- Ties together the two outer rails of a lift truck's mast. Each mast has two, one low and one high: 300 a year.
- Datum: the rails' rear edges. The rails are channels 150 mm deep, and their outer faces are 700 mm apart.
- Between the rails and in front, everything must stay open: two more mast stages and the fork carrier run there. Their feet and hoses also need 50 mm behind the rails.
- Room: 110 mm behind the rails, 35 mm beside them.
- The upper one also backs a horizontal plate that reaches 73 mm behind the rails. Two lift chains pull that plate upward with 9.4 kN each, 45 mm either side of the middle.
- Braking sideways with the load raised racks the rails with about 2.2 kN m.

With the inside and front taken, a tie can only go round the back. I fold a U from 12 mm S355 plate, with its legs outside the rails. One piece with two bends has no corner welds, which is where a racking frame would crack.

The legs lap the rails by 55 mm for welding. The back stands 73 mm behind them, clear of passing feet and hoses, and exactly where the chain plate ends, so the two can be welded together. Inside radii are 20 mm.

The height of 120 mm does the work. Its section modulus is 12 × 120² / 6 = 28,800 mm³. If one band took all of the racking, half would come in at each end, and its back would see 1.1 × 10⁶ / 28,800 = 38 MPa. The chains, carried by the band alone, add 9,400 × 305 / 28,800 = 100 MPa. For the back, the sum is two fifths of what S355 bears, and the chain plate helps.

Plain legs would be the weak spot. They run fore and aft from rail to back, so racking twists them, and a flat plate is poor at that. With half of the racking on each leg, one band alone would see 1.1 × 10⁶ / (120 × 12² / 3) = 191 MPa in shear, and S355 yields at about 205. That would leave next to no reserve for a load that comes with every sideways stop.

So each leg has two ribs of 12 mm plate, 48 mm wide and 73 mm long, with a corner rounded for the bend. They lie flat, one at the band's top and one at its foot, and are welded to the leg, the back and the rail's rear edge, but not in the bend. There they stay behind the rail's own 50 mm flange, out of the way of feet and hoses. On the upper band, the top ribs lie on the chain plate, 110 mm up, and it shares their work. So they end 2 mm above the band's edge, and one form serves in both places. Under these ribs the chain plate can be welded only from below, which I ask of its designer. A bead beneath the top ribs would keep them off that plate, so they are welded to leg and back from above, in a 6 mm bevel that isn't drawn. The ribs take the twist edgewise, 110 mm apart from middle to middle. On the upper band the chain plate takes much of the top ribs' share, and its middle lies only 91 mm above that of the lower ribs. With this shorter arm, it is 1.1 × 10⁶ / 91 = 12,100 N each, and 12,100 × 73 / (12 × 48² / 6) = 192 MPa in bending, a little over half of what S355 bears.

The model, in build123d:

```python
"""Mast band.

X points forward, and the rails' rear edges lie at x = -270. y = 0 is midway between the rails, and z = 0 is the band's lower edge."""

import math
from build123d import *

RAIL_FLANGE = 50
RAIL_GAP = 3
MAST_HALF = 350
OUTER_Y, MIDDLE_Y, INNER_Y, CARRIER_Y = (MAST_HALF - k * (RAIL_FLANGE + RAIL_GAP) for k in range(4))
BAND_X = (-343, -215)
BAND_T = 12
BAND_H = 120
MAST_REAR = -270  # the rails' rear edges
RIB_W = 48
RIB_Z = (0, 110)  # the top ribs lie on the upper band's chain plate


def contour(*corners, mode=Mode.ADD):
    """A closed outline in the sketch at hand; a corner's third number rounds it."""
    runs = []
    for k, corner in enumerate(corners):
        here, before, after = (Vector(c[0], c[1]) for c in (corner, corners[k - 1], corners[(k + 1) % len(corners)]))
        if len(corner) < 3:
            runs.append([here])
            continue
        a, b, r = (before - here).normalized(), (after - here).normalized(), corner[2]
        half = math.radians(a.get_angle(b)) / 2
        runs.append([here + a * (r / math.tan(half)), here + (a + b).normalized() * (r / math.sin(half) - r), here + b * (r / math.tan(half))])
    edges = []
    for run, following in zip(runs, runs[1:] + runs[:1]):
        if len(run) == 3:
            edges.append(Edge.make_three_point_arc(*run))
        if (following[0] - run[-1]).length > 1e-6:
            edges.append(Edge.make_line(run[-1], following[0]))
    add(Face(Wire(edges)), mode=mode)


def bent(line, t, r):
    """The section of a folded sheet: thickness t on the right of line, inside radius r."""
    line = [Vector(*p) for p in line]
    ways = [(b - a).normalized() for a, b in zip(line, line[1:])]
    right = [Vector(w.Y, -w.X) for w in ways]
    near, far = [(line[0].X, line[0].Y)], [tuple(line[0] + right[0] * t)[:2]]
    for k in range(1, len(ways)):
        turns_left = ways[k - 1].cross(ways[k]).Z > 0
        out = line[k] + (right[k - 1] + right[k]) * (t / (1 + right[k - 1].dot(right[k])))
        near.append((line[k].X, line[k].Y, r if turns_left else r + t))
        far.append((out.X, out.Y, r + t if turns_left else r))
    contour(*near, (line[-1].X, line[-1].Y), tuple(line[-1] + right[-1] * t)[:2], *far[::-1])


(rear, front), y = BAND_X, OUTER_Y
with BuildPart() as p:
    with BuildSketch():
        bent([(front, y), (rear, y), (rear, -y), (front, -y)], BAND_T, 20)
    extrude(amount=BAND_H)
    for z in RIB_Z:  # ribs between back and rails, against the legs' twist
        with BuildSketch(Plane.XY.offset(z)):
            for s in (1, -1):
                corners = [(rear, s * y, 20), (MAST_REAR, s * y), (MAST_REAR, s * (y - RIB_W)), (rear, s * (y - RIB_W))]
                contour(*corners[::s])
        extrude(amount=BAND_T)

result = p.part
```
